- Body of a sealed pneumatic three-jaw gripper: it is the air cylinder and carries the jaws' guides. Heights count from the mounting face.
- Piston: 74 mm bore up to 27 mm. Lid: 79.6 mm disc with six ears, seated at 3.7 mm; its O-ring needs 78.2 mm up to 4.85 mm.
- Shank bush: 24.04 mm, pressed in from the bore up to 34 mm.
- Three arms at 120°, each with two steel rails at 34 to 54 mm, their backs 13 mm from the arm's middle, held by M4 screws from the flanks. The jaw runs between them.
- Cover at 58 mm; end caps 64.5 mm from the axis.
- Robot: three M6 on a 90 mm circle, screwed from the jaw side; two 5 mm dowels.
- Air: two G1/8 and two M3 base ports, 3 to 8 bar; M5 purge.
- Four 4 mm round magnetic switches outside.
- 2,300 N down on each jaw. Coolant. 400 a year.

Cylinder and guides have to be square to each other, so I make them in one piece of 7075-T6. It is turned and milled from bar, with arms and guides cut in one clamping. After hard anodising the bore is honed.

A 100 mm body leaves 13 mm round the bore for ports and switches. The switch grooves leave 3.7 mm to the bore and 1.6 mm to the lid's O-ring, where 8 bar gives 0.8 × 39.1 / 1.6 = 20 MPa. The 7 mm between bore and guides holds the bush.

The arms are 50 mm wide. That puts 12 mm of metal behind each rail, enough to sink the M4 heads 5 mm. A pin in the floor stops each rail. The mounting screws sit in open seats at 33 mm between the arms, where a key reaches them from above.

The bore's mouth is a cone, and the lower air passages end in scallops, so the piston seal isn't cut on its way in.

The part in CadQuery (millimetres):

```python
"""Housing."""

import math
import cadquery as cq

ARM_ANGLES = (0, 120, 240)
GAP_ANGLES = (60, 180, 300)
SIDES = (1, -1)
LEAD_IN = 0.3
COARSE = {2.5: 0.45, 3: 0.5, 4: 0.7, 5: 0.8, 6: 1.0, 8: 1.25}  # ISO 261 pitches
CLEARANCE = {2.5: 2.9, 4: 4.5, 6: 6.6, 8: 8.4}  # ISO 273 holes
DRILL_POINT = 140
BODY_D = 100
ARM_Z = 29.5
SHOULDER_Z = 39.5
DECK_Z = 58
ARM_W = 50
ARM_REACH = 64.5
CORNER_R = 5
CROTCH_R = 20
BLEND_R = 10
NOTCH_W, NOTCH_AT = 11, 48
SWITCH_W, SWITCH_LIP_AT, SWITCH_SPREAD = 6, 45, 12
SWITCH_D, SWITCH_NECK_W, SWITCH_AT = 4.2, 3, 42.8  # C-slot for 4 mm round cylinder switches, which clamp against its lips
CABLE_WAY_H, CABLE_WAY_AT = 5.5, SWITCH_AT + (SWITCH_W - SWITCH_D) / 2  # the lips end above the base, to let the switch's cable out
*SWITCH_GAPS, PORT_GAP = GAP_ANGLES  # two gaps have switch grooves and the third has the air ports
SWITCH_ANGLES = [gap + side * SWITCH_SPREAD for gap in SWITCH_GAPS for side in SIDES]
MOUNT_PCD, MOUNT_SEAT_W, MOUNT_SEAT_Z = 90, 11, 33  # for three ISO 4762 M6
LOCATOR_D, LOCATOR_DEPTH, LOCATOR_AT, LOCATOR_ANGLES = 5, 6, 44.5, (38, 202)  # H7 for ISO 8734 dowels
BORE_D = 74
TRAVEL = 12
LID_SEAT_Z = 3.7
LID_TOP_Z = 6
LID_D = 79.6
EAR_W, EAR_AT, EAR_SPREAD, EAR_BLEND_R = 11, 43, 25, 3.5
EAR_ANGLES = [arm + side * EAR_SPREAD for arm in ARM_ANGLES for side in SIDES]
LID_SCREW = 4
LID_THREAD = 8
LID_GLAND_D = 78.2
LID_GLAND_DEPTH = 1.15
MOUTH_Z, BORE_LEAD = LID_SEAT_Z + LID_GLAND_DEPTH, (0.6, 1.9)  # a cone of 17.5 degrees, wider than the piston's seal
PISTON_H = 9
ROOF_Z = LID_TOP_Z + PISTON_H + TRAVEL
BUSH_D = 24
PORT_D = 9.728
PORT_CORE = 8.8
PORT_FACE_D, PORT_FACE_AT, PORT_THREAD, PORT_FLOOR_AT, PORT_SPREAD = 15, 49, 6.5, 40, 13
PASSAGE_D, PASSAGE_END_AT = 2.5, BORE_D / 2 - 2
PORTS = {"A": (-1, 10, 7), "B": (1, 24.3, 27.3)}  # side of the gap, height, passage height; A opens, B closes
BASE_PORT, BASE_PORT_AT, BASE_PORT_TURN, BASE_PORT_THREAD = 3, 44.5, 10, 4.2  # M3, with a land for a 3 x 1.5 O-ring
CROSS_FACE_D = 4
CROSS_THREAD = 3.9
SCALLOP_R, SCALLOP_DEPTH, SCALLOP_Z = 6, 0.55, 6.7  # the lower passages end in scallops, clear of the seal as it goes in
PURGE, PURGE_AT = 5, 57.5  # M5 under the first arm, for studs to 4.5 long; always piped, to purge air or to a dry place
CHANNEL_W, FLOOR_Z, CHANNEL_CORNER_R = 19, 34, 3
RAIL_L = 49
RAIL_H = 20
RAIL_BACK = 13
STOP_DEPTH = 3.5
STOP_Y = 7.8
RAIL_AT, RAIL_SCREW_PITCH, RAIL_SCREW_Z = 39.5, 14, 47
RAIL_SCREW = 4
RAIL_SEAT_D = 7.4
RAIL_SEAT_DEPTH = 5
RAIL_SCREWS = [RAIL_AT + side * RAIL_SCREW_PITCH / 2 for side in SIDES]
RECESS_DEPTH = 0.8
RECESS_W = 27
RECESS_Z = DECK_Z - RECESS_DEPTH
COVER_SCREW = 2.5
COVER_THREAD = 7
CENTRE_SCREW_AT = 20.2
MID_SCREW_AT = 40.5
COVER_SCREW_Y = 15.5
CAP_SCREW = 2.5
CAP_THREAD = 6
CAP_SCREW_Y = 16.5
CAP_SCREW_Z = 42.7
PIN_D = 3
PIN_Y = 17.3
PIN_Z = 35
PIN_DEPTH = 4.5
PIN_PRESS_D = 2.98


def polar(radius, angle):
    return radius * math.cos(math.radians(angle)), radius * math.sin(math.radians(angle))


def on_arms(x, y):
    """The point (x, y) and its mirror image, on each of the three arms."""
    turn = math.degrees(math.atan2(y, x))
    return [polar(math.hypot(x, y), arm + side * turn) for arm in ARM_ANGLES for side in SIDES]


DECK_SCREWS = [polar(CENTRE_SCREW_AT, gap) for gap in GAP_ANGLES] + on_arms(MID_SCREW_AT, COVER_SCREW_Y)
RAIL_STOPS = on_arms(RAIL_AT - RAIL_L / 2 - PIN_D / 2, STOP_Y)
CROSS_Y = polar(BASE_PORT_AT, BASE_PORT_TURN)[1]


def port_angle(side):
    return PORT_GAP + side * PORT_SPREAD


def base_port_angle(side):
    return port_angle(side) + side * BASE_PORT_TURN


SCALLOP_AT = BORE_D / 2 + SCALLOP_DEPTH - SCALLOP_R
SCALLOP_ANGLES = [port_angle(PORTS["A"][0]) + PORTS["A"][0] * math.degrees(math.asin(y / (BORE_D / 2))) for y in (0, CROSS_Y)]


def core_d(thread):
    return {8: 6.8}.get(thread, round(thread - COARSE[thread], 2))


def core_depth(thread, depth):
    """A blind hole is drilled two pitches deeper than it is tapped."""
    return depth + 2 * COARSE[thread]


def point_length(d):
    return d / 2 / math.tan(math.radians(DRILL_POINT / 2))


def turned(profile):
    """A solid of revolution about Z from (radius, z) corners."""
    return cq.Workplane("XZ").polyline(profile).close().revolve(360, (0, 0, 0), (0, 1, 0))


def drilled(d, depth):
    """The room of a blind hole below z = 0, with the drill's point."""
    return turned([(0, 0), (0, -depth - point_length(d)), (d / 2, -depth), (d / 2, 0)])


def tapped(thread, depth):
    """The room of a blind tapped hole below z = 0."""
    core, bottom = core_d(thread), core_depth(thread, depth)
    return turned([(0, 0), (0, -bottom - point_length(core)), (core / 2, -bottom), (core / 2, -depth), (thread / 2, -depth), (thread / 2, 0)])


def reamed(d, depth, lead=LEAD_IN):
    """The room of a blind reamed hole below z = 0, with its lead-in and the pilot drill's end."""
    pilot, bottom = d - 0.2, depth + 0.8
    mouth = [(d / 2, -lead), (d / 2 + lead, 0)] if lead else [(d / 2, 0)]
    return turned([(0, 0), (0, -bottom - point_length(pilot)), (pilot / 2, -bottom), (pilot / 2, -depth), (d / 2, -depth), *mouth])


def level(z):
    return cq.Workplane("XY", origin=(0, 0, z))


def axis_distance(edge):
    return math.hypot(edge.Center().x, edge.Center().y)


def star(width, reach, tip_r, crotch_r, bottom, top):
    """Three arms of one width, with round tips and crotches."""
    tip, half = math.hypot(reach, width / 2), math.degrees(math.atan2(width / 2, reach))
    points = []
    for arm in ARM_ANGLES:
        points += [polar(tip, arm - half), polar(tip, arm + half), polar(width / math.sqrt(3), arm + 60)]
    body = level(bottom).polyline(points).close().extrude(top - bottom)
    if tip_r:
        body = body.edges("|Z").filter(lambda e: axis_distance(e) > reach).fillet(tip_r)
    if crotch_r:
        body = body.edges("|Z").filter(lambda e: axis_distance(e) < width).fillet(crotch_r)
    return body


def corners_on(body, radius):
    """The upright edges in which other faces of a body meet the cylinder of that radius."""
    return body.edges("|Z").filter(lambda e: abs(axis_distance(e) - radius) < 1e-4 and abs(e.Center().y) > 1e-4)


def shoulder(bottom, top):
    body = star(ARM_W, ARM_REACH, CORNER_R, 0, bottom, top).union(level(bottom).circle(BODY_D / 2).extrude(top - bottom))
    return corners_on(body, BODY_D / 2).fillet(BLEND_R)


def turn(angle):
    return cq.Location((0, 0, 0), (0, 0, 1), angle)


def radial(radius, angles, z=0):
    """Places at that radius, with x outwards."""
    return [turn(angle) * cq.Location((radius, 0, z)) for angle in angles]


def lid_room(height):
    """A disc with six ears."""
    ears = level(0).pushPoints(radial(EAR_AT - EAR_W / 2, EAR_ANGLES)).slot2D(2 * EAR_W, EAR_W).extrude(height)
    body = level(0).circle(LID_D / 2).extrude(height).union(ears)
    return corners_on(body, LID_D / 2).fillet(EAR_BLEND_R)


def open_slots(width, centre, angles, bottom, top):
    """Round-ended slots that run from that radius out through the cylinder's wall."""
    end = BODY_D / 2 + 3
    return level(bottom).pushPoints(radial((centre + end) / 2, angles)).slot2D(end - centre + width, width).extrude(top - bottom)


def flank(arm, side, x, z):
    return turn(arm) * cq.Location((x, side * ARM_W / 2, z)) * cq.Location((0, 0, 0), (1, 0, 0), -90 * side)


def arm_end(arm, x, y, z):
    return turn(arm) * cq.Location((x, y, z)) * cq.Location((0, 0, 0), (0, 1, 0), 90)


def upturned(radius, angle, z=0):
    return cq.Location((*polar(radius, angle), z)) * cq.Location((0, 0, 0), (1, 0, 0), 180)


def placed(tool, places):
    """Copies of a tool at all the places."""
    return cq.Workplane("XY").pushPoints(places).eachpoint(lambda place: tool.val().moved(place))


housing = (
    level(0).circle(BODY_D / 2).extrude(ARM_Z)
    .cut(open_slots(NOTCH_W, NOTCH_AT, ARM_ANGLES, 0, ARM_Z))
    .union(shoulder(ARM_Z, SHOULDER_Z))
    .union(star(ARM_W, ARM_REACH, CORNER_R, CROTCH_R, SHOULDER_Z, DECK_Z))
)

# Switch grooves: mouth, neck and C-slot, and the cable's way out
groove_l = BODY_D / 2 - SWITCH_AT
switch_groove = (
    level(0).moveTo(SWITCH_AT, 0).circle(SWITCH_D / 2).extrude(SHOULDER_Z)
    .union(level(0).moveTo(SWITCH_AT + groove_l / 2, 0).rect(groove_l, SWITCH_NECK_W).extrude(SHOULDER_Z))
    .union(level(0).moveTo(SWITCH_LIP_AT + groove_l / 2, 0).rect(groove_l, SWITCH_W).extrude(SHOULDER_Z))
)
housing = (
    housing.cut(placed(switch_groove, [turn(angle) for angle in SWITCH_ANGLES]))
    .cut(open_slots(SWITCH_W, CABLE_WAY_AT, SWITCH_ANGLES, 0, CABLE_WAY_H))
)

# Mounting holes with their screw seats, and two locating holes
housing = (
    housing.cut(open_slots(MOUNT_SEAT_W, MOUNT_PCD / 2, GAP_ANGLES, MOUNT_SEAT_Z, SHOULDER_Z))
    .cut(level(0).pushPoints([polar(MOUNT_PCD / 2, gap) for gap in GAP_ANGLES]).circle(CLEARANCE[6] / 2).extrude(MOUNT_SEAT_Z))
    .cut(placed(reamed(LOCATOR_D, LOCATOR_DEPTH), [upturned(LOCATOR_AT, angle) for angle in LOCATOR_ANGLES]))
)

# Lid seat, bore, and the seat of the shank's bush
bore = turned([(0, LID_SEAT_Z), (LID_GLAND_D / 2, LID_SEAT_Z), (LID_GLAND_D / 2, MOUTH_Z), (BORE_D / 2 + BORE_LEAD[0], MOUTH_Z),
               (BORE_D / 2, MOUTH_Z + BORE_LEAD[1]), (BORE_D / 2, ROOF_Z), (BUSH_D / 2 + LEAD_IN, ROOF_Z),
               (BUSH_D / 2, ROOF_Z + LEAD_IN), (BUSH_D / 2, FLOOR_Z), (0, FLOOR_Z)])
housing = (
    housing.cut(lid_room(LID_SEAT_Z))
    .cut(bore)
    .cut(placed(tapped(LID_SCREW, LID_THREAD), [upturned(EAR_AT, angle, LID_SEAT_Z) for angle in EAR_ANGLES]))
)

# Gasket recess, jaw channels, rail grooves and the holes of the rails' stops
housing = (
    housing.cut(star(RECESS_W, ARM_REACH + 1, 0, CHANNEL_CORNER_R, RECESS_Z, DECK_Z))
    .cut(star(CHANNEL_W, ARM_REACH + 1, 0, CHANNEL_CORNER_R, FLOOR_Z, DECK_Z))
    .cut(star(2 * RAIL_BACK, ARM_REACH + 1, 0, 0, FLOOR_Z, FLOOR_Z + RAIL_H))
    .cut(placed(reamed(PIN_PRESS_D, STOP_DEPTH, 0), [cq.Location((x, y, FLOOR_Z)) for x, y in RAIL_STOPS]))
)

# Screws of rails, cover and caps
rail_screw_d, rail_screw_l = CLEARANCE[RAIL_SCREW], ARM_W / 2 - RAIL_BACK
rail_screw = turned([(0, 0), (0, -rail_screw_l), (rail_screw_d / 2, -rail_screw_l), (rail_screw_d / 2, -RAIL_SEAT_DEPTH),
                     (RAIL_SEAT_D / 2, -RAIL_SEAT_DEPTH), (RAIL_SEAT_D / 2, 0)])
housing = (
    housing.cut(placed(rail_screw, [flank(arm, side, x, RAIL_SCREW_Z) for arm in ARM_ANGLES for side in SIDES for x in RAIL_SCREWS]))
    .cut(placed(tapped(COVER_SCREW, COVER_THREAD), [cq.Location((x, y, DECK_Z)) for x, y in DECK_SCREWS]))
    .cut(placed(tapped(CAP_SCREW, CAP_THREAD),
                [arm_end(arm, ARM_REACH, side * CAP_SCREW_Y, CAP_SCREW_Z) for arm in ARM_ANGLES for side in SIDES]))
    .cut(placed(reamed(PIN_PRESS_D, PIN_DEPTH),
                [arm_end(arm, ARM_REACH, side * PIN_Y, PIN_Z) for arm in ARM_ANGLES for side in SIDES]))
)

# Side ports, their repeats in the base, and the purge port
port_depth = PORT_FACE_AT - PORT_FLOOR_AT
side_port = turned([(0, -port_depth), (PORT_CORE / 2, -port_depth), (PORT_CORE / 2, -PORT_THREAD), (PORT_D / 2, -PORT_THREAD),
                    (PORT_D / 2, 0), (PORT_FACE_D / 2, 0), (PORT_FACE_D / 2, 2), (0, 2)])
cross_port = turned([(0, -CROSS_THREAD), (BASE_PORT / 2, -CROSS_THREAD), (BASE_PORT / 2, 0),
                     (CROSS_FACE_D / 2, 0), (CROSS_FACE_D / 2, 2), (0, 2)])
for side, height, passage in PORTS.values():
    angle = port_angle(side)
    base_port = polar(BASE_PORT_AT, base_port_angle(side))
    housing = (
        housing.cut(placed(side_port, [arm_end(angle, PORT_FACE_AT, 0, height)]))
        .cut(placed(cross_port, [arm_end(angle, PORT_FACE_AT, side * CROSS_Y, passage)]))
        .cut(placed(drilled(PASSAGE_D, PORT_FACE_AT - PASSAGE_END_AT),
                    [arm_end(angle, PORT_FACE_AT, y, passage) for y in (0, side * CROSS_Y)]))
        .cut(level(0).pushPoints([base_port]).circle(BASE_PORT / 2).extrude(BASE_PORT_THREAD))
        .cut(level(0).pushPoints([base_port]).circle(PASSAGE_D / 2).extrude(passage))
    )

scallop = (
    cq.Workplane("XZ")
    .moveTo(0, -SCALLOP_Z)
    .lineTo(SCALLOP_R, -SCALLOP_Z)
    .lineTo(SCALLOP_R, 0)
    .threePointArc(polar(SCALLOP_R, 45), (0, SCALLOP_R))
    .close()
    .revolve(360, (0, 0, 0), (0, 1, 0))
)
for angle in SCALLOP_ANGLES:
    housing = housing.cut(placed(scallop, [turn(angle) * cq.Location((SCALLOP_AT, 0, SCALLOP_Z)) * turn(180)]))
housing = housing.cut(level(ARM_Z).moveTo(PURGE_AT, 0).circle(PURGE / 2).extrude(FLOOR_Z - ARM_Z))

result = housing
```
